We need the back skin of a washing station for a floor robot: a visible cover that also holds the mains inlet. Take the floor as z 0, the centre plane as x 0, and y rearward, in mm.

The station's outline is x ±193 and y 230, with 58 mm rear corners. Side skins, 3 thick, end at y 171.8. The base's top is z 31, with slots 21 x 2.4 at (±90,225.2). The tank tub offers screw bosses at (±70,217), top z 405. The black top rim lies inside x ±187 and y 224, up to z 413.8; the skin ends level with z 414.

The C8 inlet's body is 20 x 12 at x -95, z 78; its flange seats at y 220, with screws 14.5 to either side. The cord, up to 7 mm, must leave to left or right along the wall. A small dryer fan draws air at x 0, z 97. Indoor use, plugging by hand, 100,000 a year.

The mains inlet is screwed to this skin, so it is moulded in flame-retardant ABS. It pulls straight to the rear, with its top and bottom leaning 0.55 degrees for draft.

The wall is 3 mm. Its top and bottom edges turn in to 5.8 mm from the outside, which stiffens them and closes the gap to the rim. Four horizontal ribs stiffen the broad back. At the foot two 20 mm tongues enter the base's slots; at the top two forked ears lie on the tub's bosses. Two screws from above therefore hold the whole skin, and none shows on the back.

An 8 mm groove, 16 mm deep, crosses the full width at z 47 and takes the cord to either side. Thirteen slots of 3 x 36 mm in front of the fan give 13 x 3 x 36 = 1,400 mm² for air, less their round ends. The inlet goes in from inside, against two 7 mm bosses.

With its flange at y 220, the inlet's face would be flush with the back, and even an angled plug would stand out by about 20 mm. It would hold the station off the wall, and a push on the station would bear on the plug; the groove makes room for the cord only. The inlet therefore sits 25 mm further forward and 22 mm higher than the brief has it, its flange at y 195 and its middle at z 100, in a recess 40 mm wide for an angled plug with its cord downward. The plug stays 25 - 20 = 5 mm inside the back. At z 78 it would be only 78 - 47 = 31 mm above the groove: the plug and its sleeve reach down about 30 mm, and a 7 mm cord needs another 3 x 7 = 21 mm to turn aside. At z 100 there are 100 - 47 = 53 mm for these 51. The recess is 25 mm deep from z 120 down to z 60, and 16 mm deep from there down to the groove. The designer of the station's wiring is asked for a cord with such a plug, and to bring the mains lead to the inlet's new place, where the bay's back wall leaves about 26 mm for it to turn upward.

CAD program (FreeCAD, mm):

```python
"""Rear shell."""

import math
import FreeCAD as App
import Part
from FreeCAD import Vector

SIDES = (1, -1)  # +x and -x
DRAFT = 0.6
WALL = 3.0  # station skins and tanks
SEAM = 0.2
BOSS, PILOT, CLEAR = 6.2, 2.3, 3.2  # for 2.9 thread-forming screws
HALF, BACK, TOP = 193, 230, 414
BACK_R = 58
BACK_SEAM = BACK - BACK_R
LIP = 5.8  # the skins turn in by this much
PLINTH = 31
GROOVE_Y, GROOVE_Z, GROOVE_H = 214, 47, 8
FLANGE = 404.4
EAR_Z = FLANGE + 1.6  # middle of the skins' screw ears
SKIN_SCREWS = [(s * 70, 217) for s in SIDES]
BACK_TONGUES = (-90, 90)
TONGUE_W = 20
INLET_AT, INLET_EARS, INLET_FACE = (-95, 100), [(-14.5, 0), (14.5, 0)], BACK - 25  # x, z; its face is flush with the recess's floor
INLET_SEAT = INLET_FACE - 10
RECESS_HALF, RECESS_TOP, RECESS_SILL = 20, 120, 60  # below the sill it is only as deep as the groove


def tan(degrees):
    return math.tan(math.radians(degrees))


def about(origin, places):
    return [(origin[0] + x, origin[1] + y) for x, y in places]


def block(w, h, place, start, end, draft=DRAFT):
    """A block along y, centred on (x, z), that narrows from start to end by the draft."""
    x, z = place
    inset = abs(end - start) * tan(draft)
    low, high = (0, inset) if start < end else (inset, 0)
    return Part.makeWedge(
        x - w / 2 + low, min(start, end), z - h / 2 + low, z - h / 2 + high, x - w / 2 + high,
        x + w / 2 - low, max(start, end), z + h / 2 - low, z + h / 2 - high, x + w / 2 - high)


def rounded(w, h, place, r, y0, y1):
    """A straight block along y with rounded corners."""
    x, z = place
    box = Part.makeBox(w, y1 - y0, h, Vector(x - w / 2, y0, z - h / 2))
    return box.makeFillet(r, [e for e in box.Edges if e.BoundBox.YLength > 1])


def cones(d, places, start, end, draft):
    """Round pins along +y that narrow from start to end by the draft (or widen, if it is negative)."""
    height = end - start
    return [Part.makeCone(d / 2, d / 2 - height * tan(draft), height, Vector(x, start, z), Vector(0, 1, 0))
            for x, z in places]


def side_profile(corners, x0, x1):
    """A polygon of (y, z) corners, extruded along x."""
    points = [Vector(x0, y, z) for y, z in corners]
    return Part.Face(Part.makePolygon(points + points[:1])).extrude(Vector(x1 - x0, 0, 0))


def ear(across, z, root, screw):
    """A forked ear, 2 thick at its screw, that stands off a skin along the skin's pull."""
    tip = screw - 4
    grown = (root - screw) * tan(DRAFT)
    body = block(12, 2 + 2 * grown, (across, z), root, tip)
    return body.cut(block(CLEAR, 6, (across, z), tip, screw + CLEAR / 2))


def tower(inset=0.0):
    """The back half of the tower, with its two rounded corners."""
    x, y1 = HALF - inset, BACK - inset
    box = Part.makeBox(2 * x, y1, TOP + 1, Vector(-x, 0, 0))
    corners = [e for e in box.Edges if e.BoundBox.ZLength > 1 and e.CenterOfMass.y > 1]
    return box.makeFillet(BACK_R - inset, corners)


def skin_height(inset, seam, end):
    """A skin's top and bottom, seen from the side."""
    lean = abs(end - seam) * tan(0.55)  # they lean in from its seam, for draft
    return side_profile([(seam, PLINTH + inset), (end, PLINTH + inset + lean),
                         (end, TOP - inset - lean), (seam, TOP - inset)], -200, 200)


def recess(wall=0.0):
    """Room for an angled plug, and for its cord down to the groove; or, with a wall, all that this takes up inside."""
    half, floor = RECESS_HALF + wall, INLET_FACE - wall
    z0, z1 = GROOVE_Z - wall, RECESS_TOP + wall
    box = block(2 * half, z1 - z0, (INLET_AT[0], (z0 + z1) / 2), BACK, floor, 1)
    sill = side_profile([(GROOVE_Y - wall, 0), (GROOVE_Y - wall, RECESS_SILL - wall),
                         (floor - 1, RECESS_SILL - wall + 0.2), (floor - 1, 0)], -200, 0)  # leans for draft
    return box.cut(sill)


room = tower(WALL).common(skin_height(WALL, BACK_SEAM - 1, BACK))
for z in (65, 150, 235, 320):
    room = room.cut(block(500, 2.3, (0, z), BACK, BACK_SEAM - 2, 0.55))  # ribs
room = room.fuse(tower(LIP)).removeSplitter()
room = room.cut(block(500, GROOVE_H + 2 * WALL, (0, GROOVE_Z), BACK, GROOVE_Y - WALL, 1))
room = room.cut(recess(WALL)).removeSplitter()

p = tower().common(skin_height(0, BACK_SEAM + SEAM, BACK + 1))
p = p.cut(room)
p = p.cut(block(500, GROOVE_H, (0, GROOVE_Z), BACK, GROOVE_Y, 1))  # takes the mains cord to either side
p = p.cut(recess()).removeSplitter()  # keeps the plug inside the back
for x in BACK_TONGUES:
    p = p.fuse(block(TONGUE_W, 7.5, (x, PLINTH - 2.25), BACK - LIP, BACK - LIP + 2, 0))
for x, y in SKIN_SCREWS:
    p = p.fuse(ear(x, EAR_Z, BACK - WALL, y))
p = p.removeSplitter()
for x in range(-42, 43, 7):
    p = p.cut(rounded(3, 36, (x, 100), 1.4, BACK - WALL, BACK))  # air for the dryer
p = p.cut(rounded(20.4, 12.4, INLET_AT, 2, INLET_FACE - WALL, INLET_FACE))  # IEC 60320 C8 inlet, screwed on from inside
for boss in cones(BOSS, about(INLET_AT, INLET_EARS), INLET_SEAT, INLET_FACE - WALL, -DRAFT):
    p = p.fuse(boss)
for pilot in cones(PILOT, about(INLET_AT, INLET_EARS), INLET_SEAT, INLET_FACE - 1.9, 0.55):
    p = p.cut(pilot)

result = p.removeSplitter()
Part.show(result)
```
